Fitters reach the cables in a robot's hollow upper arm through an opening in its rear. Close that opening.

- The arm is an aluminium casting. Its opening is 74 × 186 mm, in a flat machined boss of 108 × 224 mm.
- Six M5 threads, measured from the opening's centre: 45 mm either side, at −100, 0 and 100 mm along it.
- A 1.2 mm rubber gasket lies between.
- Water: 1 m deep for half an hour, and daily hosing with cleaning agents.
- The arm swings at up to 205 °/s, so weight counts.
- Nothing may stand more than 10 mm proud of the gasket.
- 500 a year, each opened only for cable work.

Under 1 m of water the opening sees only 10 kPa × 74 × 186 mm, about 140 N. The harder task is to keep the gasket pressed midway between screws 100 mm apart, so the plate is chosen for stiffness: 4.76 mm thick, with no ribs or folded edge.

It is aluminium 5052-H32. At 104 × 216 mm it weighs about 0.29 kg, where steel would weigh 0.84 kg. It also sits on an aluminium arm without a second metal to corrode against, and this alloy stands wet cleaning well.

A flat outline with six 5.5 mm holes is one laser cut, with no tooling to pay for. The corners have a 6 mm radius, and the plate stays 2 to 4 mm inside the boss all round, so it hides small errors in the casting. It is tumbled to take off the sharp edge and painted. Low button heads keep the whole within the 10 mm.

CAD program (build123d, mm):

```python
"""Hatch."""

import math
from build123d import *

PLATE_T = 4.76
HATCH_SIZE = (104, 216)
Z = Vector(0, 0, 1)


def place(at, up, x_dir=None):
    return Plane(Vector(at), x_dir=x_dir, z_dir=up).location


def band(circles, inset=0.0):
    """The arcs (start, middle, end, radius) of a taut band that runs anticlockwise round circles; a negative radius is a hollow."""
    circles = [(x, y, r - inset) for x, y, r in circles]
    ways = [math.atan2(b[1] - a[1], b[0] - a[0]) - math.acos((a[2] - b[2]) / math.dist(a[:2], b[:2])) for a, b in zip(circles, circles[1:] + circles[:1])]
    arcs = []
    for (x, y, r), start, end in zip(circles, ways[-1:] + ways, ways):
        turn = (end - start) % math.tau if r > 0 else -((start - end) % math.tau)
        arcs.append((*((x + r * math.cos(start + f * turn), y + r * math.sin(start + f * turn)) for f in (0, 0.5, 1)), r))
    return arcs


def outline(circles, plane=Plane.XY, inset=0.0):
    if len(circles) == 1:
        x, y, r = circles[0]
        return Wire.make_circle(r - inset, Plane(plane.from_local_coords((x, y)), plane.x_dir, plane.z_dir))
    arcs = [[plane.from_local_coords(p) for p in arc[:3]] for arc in band(circles, inset)]
    return Wire([e for a, b in zip(arcs, arcs[1:] + arcs[:1]) for e in (Edge.make_three_point_arc(*a), Edge.make_line(a[2], b[0]))])


def oblong(x0, x1, y0, y1, r):
    return [(x0 + r, y0 + r, r), (x1 - r, y0 + r, r), (x1 - r, y1 - r, r), (x0 + r, y1 - r, r)]


def grid(xs, ys, centre=(0, 0)):
    return [(centre[0] + x, centre[1] + y) for x in xs for y in ys]


def pilot(cut):
    """Diameter and full depth of a hole's drill, which may go before a tap or a reamer."""
    if cut.kind == "drill":
        return cut.d, cut.depth + 0.5
    if cut.kind == "tap":
        return round(cut.d - cut.pitch + 0.01, 1), cut.reach or cut.depth + 2.5 * cut.pitch
    return round(cut.d) - (0.2 if cut.d <= 13 else 0.5), cut.depth + 2


def machine(cuts):
    for cut in cuts.values():
        if cut.rim:
            rim = outline(cut.rim, cut.at)
            area = Face(outline(cut.rim, cut.at, -10), [rim]) if cut.kind == "rebate" else Face(rim)
            extrude(area, cut.depth + 1, dir=cut.up, mode=Mode.SUBTRACT, clean=False)
            continue
        r = cut.d / 2
        profile = [(0, 0), *([(r + cut.lead, 0), (r, -cut.lead)] if cut.lead else [(r, 0)]), (r, -cut.depth), (0, -cut.depth)]
        if cut.sink:
            profile[:1] = [(0, cut.sink[1]), (cut.sink[0] / 2, cut.sink[1]), (cut.sink[0] / 2, 0)]
        if cut.blind:
            d, depth = pilot(cut)
            profile[-1:] = [(d / 2, -cut.depth), (d / 2, -depth), (0, -depth - d / 2 * math.tan(math.radians(31 if cut.reach else 20)))]
        tool = Solid.revolve(Face(Wire.make_polygon([(x, 0, z) for x, z in profile])), 360, Axis.Z)
        add([place(p, cut.up) * tool for p in cut.at], mode=Mode.SUBTRACT, clean=False)


def holes(points, d):
    return [[(x, y, d / 2)] for x, y in points]


HATCH_RIM = oblong(-HATCH_SIZE[0] / 2, HATCH_SIZE[0] / 2, -HATCH_SIZE[1] / 2, HATCH_SIZE[1] / 2, 6)
HATCH_SCREWS = grid((-45, 45), (-100, 0, 100))
thickness = PLATE_T
rim = HATCH_RIM
windows = holes(HATCH_SCREWS, 5.5)
cuts = {}

with BuildPart() as piece:
    extrude(Face(outline(rim), [outline(w) for w in windows]), thickness, dir=Z)
    machine(cuts)

result = piece.part
```
